- Pivot pin of a two-lever hand clamp, one in each: 6,000 a year.
- Measured inward from the outer face of the first ear, it passes: a fixed ear at 0 to 2 mm, hole 8.2; a moving ear at 2.4 to 4.4, hole 8.2; a loose plastic core, bore 8.2; a moving ear at 33.6 to 35.6, hole 8.2; a fixed ear at 36 to 38, hole 5.2.
- The moving ears swing 23° and must never be pinched.
- Pivot load up to 1,100 N, shared by the two sides.
- It is pushed in from the first ear against a strong spring, so the holes may not quite line up.
- The ears are hardened stainless steel. Rain, solvents.
- It must stay in for good and leave no sharp end toward the hand.

To hold without pinching, the pin clamps only the last ear. An 8 mm shank runs 36 mm to a shoulder, and a 5 mm tail goes on through the small hole and is rolled over to 7.5 mm. The ear is caught between roll and shoulder, while the moving ears stay free on the shank.

The thin tail also finds the holes first during assembly, and a tapered lead at the shoulder draws the rest into line.

The tail is the weakest bearing: 550 N on 5 × 2 mm is 55 MPa, against 210 MPa yield for soft 304. A 3.4 mm hollow in its end leaves a 0.8 mm wall that rolls outward.

Cold heading forms the low domed head, 9.5 mm across and 2.2 mm high, and the stepped shank without cutting. It also hardens the tail, so the rivet is annealed before it is set.

The part in CadQuery (millimetres):

```python
"""Rivet."""

import cadquery as cq

SHEET = 2
WIDTH = 38
RIVET_HEAD, RIVET_HEAD_H, RIVET_RIM, RIVET_DIMPLE, RIVET_DIMPLE_H = 9.5, 2.2, 0.6, 2, 0.4
RIVET_D, RIVET_TAIL, RIVET_LEAD = 8, 5, 0.5  # the tail pilots the shank; it is rolled against the shoulder, so the ears are not pinched
RIVET_BORE, RIVET_BORE_DEPTH, ROLL_D, ROLL_H = 3.4, 1, 7.5, 1


def rivet_dome():
    """Radius of the dome, which leaves the dimple's edge level and ends on the rim."""
    run, drop = (RIVET_HEAD - RIVET_DIMPLE) / 2, RIVET_HEAD_H - RIVET_RIM
    return (run**2 + drop**2) / (2 * drop)


def rivet_shank(length):
    """From the tail's end over the shoulder to the head."""
    r, shoulder = RIVET_D / 2, SHEET - WIDTH
    return [(RIVET_TAIL / 2, -length), (RIVET_TAIL / 2, shoulder), (r - RIVET_LEAD, shoulder), (r, shoulder + 2 * RIVET_LEAD), (r, 0)]


def rivet_blank(length):
    """Head and shouldered shank, with the hollow in the tail."""
    top, floor = (RIVET_DIMPLE / 2, RIVET_HEAD_H), RIVET_BORE_DEPTH - WIDTH
    return (
        cq.Workplane("XZ")
        .polyline([top, (0, RIVET_HEAD_H - RIVET_DIMPLE_H), (0, floor), (RIVET_BORE / 2, floor), (RIVET_BORE / 2, -length),
                   *rivet_shank(length), (RIVET_HEAD / 2, 0), (RIVET_HEAD / 2, RIVET_RIM)])
        .radiusArc(top, -rivet_dome())
        .close()
        .revolve(360, (0, 0, 0), (0, 1, 0))
    )


shank = rivet_blank(WIDTH)
# the tail as rolled over
roll = (
    cq.Workplane("XY")
    .workplane(offset=-WIDTH)
    .circle(ROLL_D / 2)
    .circle(RIVET_BORE / 2)
    .extrude(-ROLL_H)
)
rivet = shank.union(roll).edges("<Z").fillet(0.8 * ROLL_H)

result = rivet
```
